An axle bridge under a transport vehicle is held level by an adjustable M12 screw on each side, which presses down on it through the deck above. This part anchors one screw on top of the deck. The deck is 6 mm thick, with a 22 mm clearance hole centred 24 mm from the face of an upright 8 mm frame plate that rises 54 mm above the deck. With a full load held out to one side, the screw pushes upward with 7.6 kN. We need 120 a year.

The screw can't thread into the deck, which is thin and has a clearance hole at that place. A 12 mm S355 pad gives an M12 thread one diameter long. At 7.6 kN its shear is about 7,600 / (π x 12 x 12 / 2) = 34 MPa.

The pad is a 48 mm square with the thread in its middle. Half of 48 is the 24 mm to the frame plate, so one edge lies against that plate and is welded to it as well as to the deck. The upward push then goes straight into the upright plate and doesn't bend the deck alone. Being square, the pad fits either way round.

It is laser cut with its hole, and tapped after welding, so that heat and spatter can't spoil the thread.

CAD program (CadQuery, mm):

```python
"""Stop pad. Gives the stop screw its thread, and leads its load into the horn, the upright frame plate beside it."""

import cadquery as cq

HORN_Y = 176
STOP_SCREW_Y = 152
STOP_PAD_T = 12

side = 2 * (HORN_Y - STOP_SCREW_Y)
pad = (
    cq.Workplane("XY")
    .box(side, side, STOP_PAD_T, centered=(True, True, False))
    .faces(">Z")
    .workplane()
    .hole(12)
)

result = pad
```
